The tool axis of a palletizing robot is driven through one pair of spur gears, and this is the small one on the motor.

Its mate has 75 teeth of module 2, 20° pressure angle and 18 mm face width, at 110 mm centres. Measured from the motor's flange toward the shaft's end, the mate's teeth lie between 32 and 50 mm. The motor shaft is 19 mm thick with a 6 mm key. Its collar ends at 12 mm and the shaft at 50 mm, with an M8 thread in the end. Gear and motor go in together through a 95 mm bore.

Peak motor torque is 15 N·m, and the speed reaches 3,400 rpm. The direction reverses with every bag, several hundred times an hour. The gears run in a closed, greased room. Yearly need: 500.

The centres fix the count: 2 × 110 / 2 − 75 = 35 teeth. The tip diameter is then 74 mm, which passes the 95 mm bore on the motor.

Constant reversing wears the flanks, so the gear is 16MnCr5, hobbed and case-hardened, then ground in the bore and on the seat. The flanks aren't ground, so 0.08 mm is taken off the teeth for backlash and for what the quench moves.

The toothed part is 22 mm wide, 2 mm more than its mate on each side, so the mesh stays full if the gears sit slightly apart. Behind it a 36 mm hub runs back to the shaft's collar. The hub is smaller than the tooth root, so the hob can run out over it. The whole gear is 40 mm long and stands 2 mm past the shaft's end, so a washer under the M8 screw clamps the gear and not the shaft. The key sees 15 / 0.0095 = 1.6 kN, which is light.

The model, in CadQuery:

```python
"""Motor pinion of the tool axis. z = 0 is its toothed end, 52 mm from the motor's flange, and +z runs toward the motor."""

import math
import cadquery as cq

# the motor
shaft, reach, collar, key = 19, 50, 12, (6, 2.8)
# the gear
module, pinion, wheel_width = 2, 35, 18
BACKLASH = 0.08  # off each gear's teeth, with room for what the quench moves


def polar(radius, angle):
    return radius * math.cos(math.radians(angle)), radius * math.sin(math.radians(angle))


PINION_EXTRA = 2  # a pinion is this much wider than its wheel on each side


def involute(module, teeth):
    """The outline of a 20 degree spur gear with a tooth on +x."""
    pitch, angle = module * teeth / 2, math.radians(20)
    base, root, tip = pitch * math.cos(angle), pitch - 1.25 * module, pitch + module

    def half(radius):
        roll = math.acos(min(base / radius, 1))
        return math.degrees((math.pi * module / 2 - BACKLASH) / (2 * pitch) + math.tan(angle) - angle - math.tan(roll) + roll)

    radii, step = [root + (tip - root) * k / 6 for k in range(7)], 360 / teeth
    profile = cq.Workplane("XY").moveTo(*polar(root, -half(root)))
    for k in range(teeth):
        middle = k * step
        up = [polar(r, middle - half(r)) for r in radii]
        down = [polar(r, middle + half(r)) for r in reversed(radii)]
        profile = (
            profile.spline(up[1:], includeCurrent=True)
            .threePointArc(polar(tip, middle), down[0])
            .spline(down[1:], includeCurrent=True)
            .threePointArc(polar(root, middle + step / 2), polar(root, middle + step - half(root)))
        )
    return profile.close()


# Face width, length and hub diameter
width = wheel_width + 2 * PINION_EXTRA
length = reach - collar + PINION_EXTRA
hub = shaft + 17

wheel = (
    involute(module, pinion)
    .extrude(width)
    .union(cq.Workplane("XY", origin=(0, 0, width)).circle(hub / 2).extrude(length - width))
)

# A bore with a lead-in
wheel = (
    wheel.cut(cq.Workplane("XY").circle(shaft / 2).extrude(length))
    .faces(">Z")
    .edges(cq.selectors.RadiusNthSelector(0))
    .chamfer(0.6)
)

# DIN 6885
keyway = cq.Workplane("XY").box(shaft / 2 + key[1], key[0], length, centered=(False, True, False))

result = wheel.cut(keyway)
```
